Design the block that ties a drawer's tray to the end of its guide rod. A drawer has two rods, so four blocks; 800 a year.

Datum: rod axis, at the shoulder where the 7.97 mm rod steps down to a spigot.
- Spigot 4.97 mm in diameter, 12 mm long, with an M3 thread in its end.
- The tray's flat underside lies 9.5 mm above the axis. Its shoulder screw, M3 with 4 mm of thread, comes down 11 mm beyond the shoulder.
- A hand on the drawer's corner loads one block with 33 N, 20 mm beyond the shoulder.
- At the end of travel the front block's inner face meets the bushing, at up to 35 N.
- A spring door rides along the rod's underside and steps off its end when the drawer returns. It must meet no face there that could stop the drawer. On the way out the front block pushes this door open.
- Dripping buffer.

The door decides the block's lower side. The rod's underside lies 3.985 mm below the axis, and the block's at 3.5. As the drawer returns, the door's edge therefore steps up by 0.5 mm from the rod to the block's underside and can't catch. The far lower edge has a 0.5 mm chamfer, where it pushes the door on the way out.

It is stainless 303: it takes small threads well, stands drips of buffer that are wiped off, and is hard enough to serve as the end stop.

The spigot enters a reamed 5 mm bore, 12.5 mm deep, so the shoulder seats before the spigot bottoms. A screw through the far end pulls it tight, and an M3 set screw from the side stops it turning. At 33 N the spigot sees 33 x 20 / 12 = 55 MPa.

The tray's thread is only 4.8 mm deep, since the spigot's bore lies just beneath. The block is 12 mm wide and 18 mm long.

The part in FreeCAD (millimetres):

```python
"""Rod block."""

from math import radians, tan
import FreeCAD as App
import Part
from FreeCAD import Vector

PITCH = {2: 0.4, 3: 0.5, 4: 0.7, 5: 0.8}
CLEAR = {2: 2.2, 3: 3.4, 4: 4.5}
LEAD_IN = 0.4
TRAY_Z = 135
ROD_Z = 125.5
SPIGOT_D = 5
SPIGOT_L = 12
BLOCK_W, BLOCK_L, BLOCK_SCREW, BLOCK_SET, BLOCK_UNDER = 12, 18, 11, 8, 3.5
UP = Vector(0, 0, 1)
FORE = Vector(0, -1, 0)
AFT = Vector(0, 1, 0)
RIGHT = Vector(1, 0, 0)


def drill(shape, way, mouth, d, depth, point=False, lead=0):
    """A hole into the face that looks along way; point leaves the drill's cone, lead a chamfer at the mouth."""
    into = way * -1
    shape = shape.cut(Part.makeCylinder(d / 2, depth, mouth, into))
    if point:
        shape = shape.cut(Part.makeCone(d / 2, 0, d / 2 / tan(radians(59)), mouth + into * depth, into))
    if lead:
        shape = shape.cut(Part.makeCone(d / 2 + lead, d / 2, lead, mouth, into))
    return shape


def tap(shape, way, mouth, d, depth):
    """A blind thread, with the tap drill two pitches deeper."""
    shape = drill(shape, way, mouth, d, depth)
    return drill(shape, way, mouth, d - PITCH[d], depth + 2 * PITCH[d], point=True)


def make_rod_block():
    """About the rod's shoulder. Its underside lies 0.5 above the rod's, so that the door's edge steps off the returning rod and meets no face."""
    top = TRAY_Z - ROD_Z
    block = Part.makeBox(BLOCK_W, BLOCK_L, top + BLOCK_UNDER, Vector(-BLOCK_W / 2, -BLOCK_L, -BLOCK_UNDER))
    edge = [e for e in block.Edges
            if abs(e.CenterOfMass.y + BLOCK_L) < 0.01 and abs(e.CenterOfMass.z + BLOCK_UNDER) < 0.01]
    block = block.makeChamfer(0.5, edge)  # pushes the door open
    block = drill(block, AFT, Vector(0, 0, 0), SPIGOT_D, SPIGOT_L + 0.5, lead=LEAD_IN)
    block = drill(block, AFT, Vector(0, 0, 0), SPIGOT_D - 0.2, SPIGOT_L + 1.5, point=True)
    block = drill(block, FORE, Vector(0, -BLOCK_L, 0), CLEAR[3], BLOCK_L)
    block = drill(block, RIGHT, Vector(BLOCK_W / 2, -BLOCK_SET, 0), 3, BLOCK_W / 2)
    block = tap(block, UP, Vector(0, -BLOCK_SCREW, top), 3, 4.8)
    return block.removeSplitter()


result = make_rod_block()
Part.show(result)
```
